- Clamps the ringing loudspeaker inside the back of a cordless handset.
- Datum: centre of the loudspeaker's rear face.
- Loudspeaker: 23 mm across, 4 mm thick, sitting on a foam ring that pushes back with an estimated 5 N once clamped.
- Its two leads are soldered to the rear face 10.4 mm to one side of the centre, and must stay reachable.
- Two posts of the shell, 4.6 mm across with 1.8 mm bores, stand at (0, ±16.5), level with the loudspeaker's rear face.
- The ring wall around the loudspeaker ends 1.6 mm below that face.
- 500,000 a year; indoor use.

A flat bar over the loudspeaker, screwed to both posts, is enough. Posts and loudspeaker are level, so the bar needs no steps: tightening it down sets the foam's squeeze.

It is an ABS moulding 2 mm thick. The arms are 6 mm wide and cross the loudspeaker's rim. From the rim to a screw is 5 mm, so half the foam's 5 N bends an arm with 12.5 N·mm on 4 mm³, about 3 MPa. That is low enough for years of steady load.

The middle widens to a disc of 19 mm, which spreads the pressure but stops short of the solder joints at 10.4 mm. It has a 10 mm hole in its centre. The screw holes are 2.4 mm, for 2.2 mm screws. The outline is symmetrical, so the piece can't be turned the wrong way.

CAD program (CadQuery, mm):

```python
"""Speaker retainer."""

from math import radians, tan
import cadquery as cq

RIB_DRAFT = 0.6
SMALL_HOLE = 2.4
SPEAKER = (23, 4)
RETAINER_T = 2
RETAINER_HOLES = [(0, -16.5), (0, 16.5)]


def boss(spots, d, height, draft=RIB_DRAFT):
    """Round posts or cored holes, d across at the tip and wider at the root."""
    return (
        cq.Workplane("XY")
        .pushPoints(spots)
        .circle(d / 2 + height * tan(radians(draft)))
        .extrude(height, taper=draft)
    )


retainer = (
    cq.Workplane("XY")
    .slot2D(2 * RETAINER_HOLES[1][1] + 6, 6, 90)
    .extrude(RETAINER_T)
    .union(cq.Workplane("XY").circle(SPEAKER[0] / 2 - 2).extrude(RETAINER_T))
    .cut(cq.Workplane("XY").circle(5).extrude(RETAINER_T))
    .cut(boss(RETAINER_HOLES, SMALL_HOLE, RETAINER_T))
)

result = retainer
```
